We need a bracket that holds one end of the lifting handle on a patio ice chest. Facing the end of the chest, it's the one on the right. 40,000 a year.

Take the bar's axis as the height datum and the post's face as the depth datum. The bar is a 25 mm steel tube, level, 77.5 mm out, and is welded to the bracket. Two M6 bolts enter the post 39 and 101 mm below the axis, on one vertical line. The bar ends 24 mm to the right of that line, and a plug closes it. The post's flat face reaches 38 mm to the right of the line and 17 mm to the left. A moulding overhangs from 22 mm below the axis upwards, standing up to 11 mm out.

When the full cart is lifted over a step, this bracket takes 260 N upwards. It is painted and lives outdoors.

Lifting gives 260 N x 77.5 mm = 20 Nm, which presses the bracket's top edge on the post and pulls at the lower bolt, 75 mm beneath, with about 270 N.

I make it from 2.5 mm S355: one blank, pierced and folded once into an angle. The web stands upright in line with the load, 87 mm deep at the post and tapering out to the bar, so it hardly bends. The flange is the working part. The bolts sit 18 mm from the web's outer face, and if 40 mm of flange shares the pull it sees about 110 MPa.

The flange is 30 mm wide and turns towards the middle of the bar. The web then stands 6 mm inside the bar's end, with room to weld on both sides. Its tip is coped to the tube, so the bar sits in a saddle for welding. The top edge stops 4 mm under the moulding, and the bolt holes are 6.6 mm.

CAD program (CadQuery, mm):

```python
"""Left bracket: left as seen from the chest, so on the right when you face the chest's end."""

import cadquery as cq

LENGTH = 785
M6_HOLE = 6.6
BAR_D = 25
BAR_X = 470
BAR_Z = 768
BRACKET_Y, BRACKET_T, BRACKET_TOP, BRACKET_FOOT = 180, 2.5, 742, 655
BRACKET_FLANGE, HANDLE_BOLT_Y, HANDLE_BOLT_Z = 30, 162, (667, 729)
BAR_REACH = BAR_X - LENGTH / 2


def bracket_outline():
    """A handle bracket seen along the bar: x runs out from the post, and the tip is coped to the bar."""
    root, top, foot = 3 * BRACKET_T, BRACKET_TOP - BAR_Z, BRACKET_FOOT - BAR_Z
    return (
        cq.Sketch()
        .polygon([
            (0, foot), (root, foot), (BAR_REACH + 6, -8), (BAR_REACH - 8, 6), (root, top), (0, top), (0, foot),
        ])
        .push([(BAR_REACH, 0)])
        .circle(BAR_D / 2, mode="s")
        .reset()
        .vertices(">Y or >X")
        .fillet(1)
        .reset()
    )


def make_right_bracket():
    reach = BAR_REACH + BAR_D
    outline = cq.Workplane("XZ").placeSketch(bracket_outline()).extrude(BRACKET_FLANGE, both=True)
    holes = (
        cq.Workplane("YZ")
        .pushPoints([(BRACKET_Y - HANDLE_BOLT_Y, z - BAR_Z) for z in HANDLE_BOLT_Z])
        .circle(M6_HOLE / 2)
        .extrude(2 * BRACKET_T, both=True)
    )
    return (
        cq.Workplane("XY")
        .polyline([
            (0, 0), (reach, 0), (reach, BRACKET_T), (BRACKET_T, BRACKET_T),
            (BRACKET_T, BRACKET_FLANGE), (0, BRACKET_FLANGE),
        ])
        .close()
        .extrude(BAR_Z - BRACKET_FOOT, both=True)
        .edges("|Z")
        .edges(cq.selectors.NearestToPointSelector((0, 0, 0)))
        .fillet(2 * BRACKET_T)
        .edges("|Z")
        .edges(cq.selectors.NearestToPointSelector((BRACKET_T, BRACKET_T, 0)))
        .fillet(BRACKET_T)
        .intersect(outline)
        .cut(holes)
    )


result = make_right_bracket().mirror("XZ")
```
